This conductor joins a cell's plus cap to the circuit board above it and supports that end of the board. It carries 16 A at the end of a one-minute discharge.

Datum is the centre of the plus face; x runs along the cell, y rearward, z up, in mm. The cap is 8 in diameter. The can, up to 18.6 in diameter, is at minus potential and will be separated from this part by 0.1 tape. Its rim lies 0.3 behind the plus face, and round the cap a 0.2 insulating ring covers it as well. The housing leaves 0.6 in front of the face. The board's underside has to rest at z 11.9; the board is 1 thick, with a plated slot 9.3 long in x and 0.7 wide, centred at x 7.15, y 5.2. Above the board 3.3 is free, under a snap arm of the housing.

Keep continuous current density to about 5 A/mm². Air is at 35 °C. The joint at the cell must not heat the cell's inside. Yearly need: 300,000.

At 16 A and about 5 A/mm², the conductor needs some 3.2 mm² of section. Nickel-plated copper strip, 8.5 x 0.38 mm, gives 3.23 mm². The width covers the 8 mm cap and the thickness fits the 0.6 mm in front of it.

A progressive die cuts and bends it from one strip, with 0.5 mm inside radii. The leg lies flat on the cap for a laser weld, which puts heat in only briefly and locally. The strip then turns over the can's edge and runs 12.4 mm along the cell. Its underside is 9.4 mm from the cell's axis, which leaves the tape's 0.1 mm over the largest can.

From the run, a wing 10.5 mm wide goes rearward and up to the board. Two 1 mm shoulders carry the board at z 11.9. The 8.5 mm tongue between them keeps the full section through the slot, with 0.8 mm of play along it, and stands 0.7 mm above the board for solder.

The model, in CadQuery:

```python
"""Plus tab, in mm. The origin lies 0.2 behind (+y) the centre of the cell's plus face, so the wing at y 5 meets the slot at y 5.2."""

import cadquery as cq

SEAT_D = 18.6
CELL_Z = 9.8
TAB_W, TAB_T, TAB_R, TAPE = 8.5, 0.38, 0.5, 0.1
RUN_Z = SEAT_D / 2 + TAPE + TAB_T / 2
LEG_Z, WING_Y, WING_Z, SHOULDER = TAB_W / 2, 5, 13.6, 1
RUN, WING = 12.4, TAB_W + 2 * SHOULDER  # the length of its run, the width of its wing
BOARD_Z = 21.7

# The middle of the tab's wing, from the cell's face.
wing_x = RUN - WING / 2
half = WING / 2

low, high = RUN_Z - TAB_T / 2, RUN_Z + TAB_T / 2  # the faces of the run

# a leg on the face, a run along the cell
leg = (
    cq.Workplane("XZ")
    .moveTo(RUN, high)
    .lineTo(TAB_R, high)
    .tangentArcPoint((-TAB_T, low - TAB_R), relative=False)
    .lineTo(-TAB_T, -LEG_Z)
    .lineTo(0, -LEG_Z)
    .lineTo(0, low - TAB_R)
    .tangentArcPoint((TAB_R, low), relative=False)
    .lineTo(RUN, low)
    .close()
    .extrude(TAB_W / 2, both=True)
)

# a wing up into the board
inner, outer = WING_Y - TAB_T / 2, WING_Y + TAB_T / 2
wing = (
    cq.Workplane("YZ")
    .workplane(offset=wing_x)
    .moveTo(0, low)
    .lineTo(inner - TAB_R, low)
    .tangentArcPoint((outer, high + TAB_R), relative=False)
    .lineTo(outer, WING_Z)
    .lineTo(inner, WING_Z)
    .lineTo(inner, high + TAB_R)
    .tangentArcPoint((inner - TAB_R, high), relative=False)
    .lineTo(0, high)
    .close()
    .extrude(half, both=True)
)

shoulders = (
    cq.Workplane("XY", origin=(0, 0, BOARD_Z - CELL_Z))
    .pushPoints([(wing_x + side * half, WING_Y) for side in (-1, 1)])
    .rect(2 * SHOULDER, 2 * TAB_T)
    .extrude(WING_Z)
)

result = leg.union(wing).cut(shoulders)
```
